A robot joint's motor has a magnet rotor with a 72 mm bore, 29 mm long, but the shaft it belongs on is only 50.95 mm across, so something must bridge the two and carry 12 N m at peak and 3,000 rpm. Counted from the 55 mm collar on the shaft, the seat is 31 mm long and the rotor must lie from 2 to 31 mm; everything slides on from the far end. The joint starts and reverses all day, so added inertia costs motor torque, and 600 are needed a year.

The bridge is a ring with a 10.5 mm wall, and its weight is what I can choose. In steel it would be about 0.5 kg; in 6061 it is 0.17 kg, so aluminium wins. It is turned from hollow bar, which wastes little.

The bore is 51 mm and the outside 71.95 mm, each with 0.05 mm of play for retaining compound. Bonding is ample: 12 N m at a radius of 25.5 mm is 471 N, over π × 51 × 31 = 4,970 mm², or about 0.1 MPa. No key or screw has to be balanced.

The hub stops against the shaft's collar. Its own collar, 2 mm high and 76 mm across, then sets the rotor at the right height without a fixture. Chamfers at the leading edges help the parts together.

The part in OpenSCAD (millimetres):

```openscad
// Rotor hub.
//
// z = 0 is the centre line of the joint's side port. The hub stops against the shaft's collar at z = -32.5; the far end, from which everything slides on, is up, at z = -1.5.

$fn = 180;

BOND = 0.05;  // play of a seat with retaining compound
LEAD = 0.5;   // lead-in chamfer
BREAK = 0.3;  // broken edge

rotor_seat = 51;
end = 86;
gear_length = 42;
adapter = 7;
stack = 25;
coil = 6.5;
rotor_bore = 72;

// heights of the stack, from the output to the cap
z_spline = -end + 1;
z_back = z_spline + gear_length;
z_seat = z_back + adapter;
z_stack = z_seat + 1 + coil;
z_shoulder = z_stack + stack;
z_rotor = z_stack - 2;
z_rotor_top = z_shoulder + 2;
z_collar = z_rotor - 2;

// Half a section through the hub, as (radius, z) corners.
module rotor_hub_section() {
    seat = (rotor_bore - BOND) / 2;
    collar = seat + 2;
    bore = rotor_seat / 2;
    polygon([
        [bore + LEAD, z_collar],
        [collar - BREAK, z_collar],
        [collar, z_collar + BREAK],
        [collar, z_rotor],
        [seat, z_rotor],
        [seat, z_rotor_top - LEAD],
        [seat - LEAD, z_rotor_top],
        [bore + BREAK, z_rotor_top],
        [bore, z_rotor_top - BREAK],
        [bore, z_collar + LEAD]
    ]);
}

module rotor_hub() {
    rotate_extrude() rotor_hub_section();
}

rotor_hub();
```
